A coil winder's head plate carries small overhung spindles, and this part holds the two bearings of one. Three of the spindles carry rollers that must just touch the inside of a spinning ring; the others carry a belt pulley and a measuring wheel. Distances count forward from the plate's front face, in mm.

- The plate is 12 thick with a bore of 26.
- Front bearing 6000 (10 x 26 x 8) lies from 4 to 12, rear bearing 698 (8 x 19 x 6) from -20 to -14. Their inner rings turn.
- The spindle's axis must shift by up to 1 mm to set the roller, with the wheel in place. Wheels begin at 13.
- A slotted nut, M25 x 1.5 and 7 thick, locks the part from behind the plate.
- Belt tension puts up to 126 N across the spindle, at 27.
- Each machine has five, so 750 a year.

Setting a roller against the ring takes a small, lockable sideways shift. Here the bearing seats are bored 0.5 off the centre of the outside, so turning the housing in its plate carries the axis round a circle 1 mm across.

It is turned from free-cutting steel, threaded, then bored off centre from both ends and blackened. The outside is 25.95 in the 26 bore. A 33 collar bears on the plate's face and the nut pulls it tight from behind.

The bearings stand 25 apart with the load 19 ahead of the front one, which therefore takes 126 × 44/25 = 222 N. That is why the larger bearing is in front. The collar leaves 16.5 - 13 - 0.5 = 3 mm round it at the thinnest place. Between the seats the bore narrows to 17, a shoulder for both outer rings.

Two 3 mm holes in the collar's rim take a hook spanner. They lie behind the front seat, where the wall is at least 7.5 thick.

The model, in FreeCAD:

```python
"""Cartridge."""

import math
import FreeCAD as App
import Part
from FreeCAD import Vector

KM5_BORE = 25
KM_PITCH = 1.5
B698_OUTSIDE, B698_WIDE = 19, 6  # ISO 15
B6000_OUTSIDE, B6000_WIDE = 26, 8
HEAD_T = 12


def polar(centre, radius, degrees):
    return (centre[0] + radius * math.cos(math.radians(degrees)), centre[1] + radius * math.sin(math.radians(degrees)))


CARTRIDGE_THROW, CARTRIDGE_SEAT, CARTRIDGE_COLLAR, CARTRIDGE_W = 0.5, 26, 33, (-20, 12)
SPANNER_HOLE, SPANNER_DEPTH, SPANNER_W = 3, 2.5, 2.2  # for a hook spanner with a pin
CARTRIDGE_HOLES = (0, 270)
NOSE_W, FRONT_BEARING_W = CARTRIDGE_W[1], CARTRIDGE_W[1] - B6000_WIDE  # every housing carries a 6000 close behind its overhung wheel
SEAT_END = 3 - HEAD_T
SEAT_PLAY = 0.05
END_PLAY = 0.05
SHOULDER_698 = 17


def rod(d, z0, z1, place=(0, 0)):
    return Part.makeCylinder(d / 2, z1 - z0, Vector(*place, z0))


def turned(profile):
    """Revolves a closed profile of (diameter, z) about z."""
    points = [Vector(d / 2, 0, z) for d, z in profile]
    face = Part.Face(Part.makePolygon(points + points[:1]))
    return face.revolve(Vector(0, 0, 0), Vector(0, 0, 1), 360)


def stepped(z0, *steps, edge=(0.4, 0.4)):
    """A shaft from z0 through steps (diameter, up to z); edge is the chamfer of each end."""
    starts = [z0, *[z for _, z in steps]]
    outline = [p for (d, z), start in zip(steps, starts) for p in ((d, start), (d, z))]
    (d0, _), (d1, z1), (e0, e1) = outline[0], outline[-1], edge
    return turned([(0, z0), (d0 - 2 * e0, z0), (d0, z0 + e0), *outline[1:-1], (d1, z1 - e1), (d1 - 2 * e1, z1), (0, z1)])


def relief(d, shoulder, side, pitch):
    """The groove in which a thread ends; side is the way from the shoulder to the thread."""
    root = d - 1.4 * pitch
    return turned([(root, shoulder), (root, shoulder + 1.3 * side * pitch), (d, shoulder + 2 * side * pitch), (d, shoulder)])


def spanner_holes(collar, angles):
    """In an eccentric's collar, so that it can be set with its wheel in place."""
    return [
        Part.makeCylinder(SPANNER_HOLE / 2, SPANNER_DEPTH, Vector(*polar((0, 0), collar / 2, a), SPANNER_W), Vector(*polar((0, 0), -1, a), 0))
        for a in angles
    ]


def bearing_seats(rear, outside, wide, shoulder, axis=(0, 0)):
    """For a 6000 in the nose and a smaller bearing at the rear; each takes the thrust one way."""
    return [
        rod(shoulder, rear, NOSE_W, axis),
        rod(outside, rear, rear + wide + END_PLAY, axis),
        rod(B6000_OUTSIDE, FRONT_BEARING_W, NOSE_W, axis),
    ]


def make_cartridge():
    """An eccentric bearing housing, locked from behind by a KM5 nut."""
    rear, front = CARTRIDGE_W
    body = stepped(rear, (KM5_BORE, SEAT_END), (CARTRIDGE_SEAT - SEAT_PLAY, 0), (CARTRIDGE_COLLAR, front), edge=(1, 0.4))
    body = body.cut(relief(KM5_BORE, SEAT_END, -1, KM_PITCH))
    for seat in bearing_seats(rear, B698_OUTSIDE, B698_WIDE, SHOULDER_698, (CARTRIDGE_THROW, 0)):
        body = body.cut(seat)
    for hole in spanner_holes(CARTRIDGE_COLLAR, CARTRIDGE_HOLES):
        body = body.cut(hole)
    return body.removeSplitter()


result = make_cartridge()
Part.show(result)
```
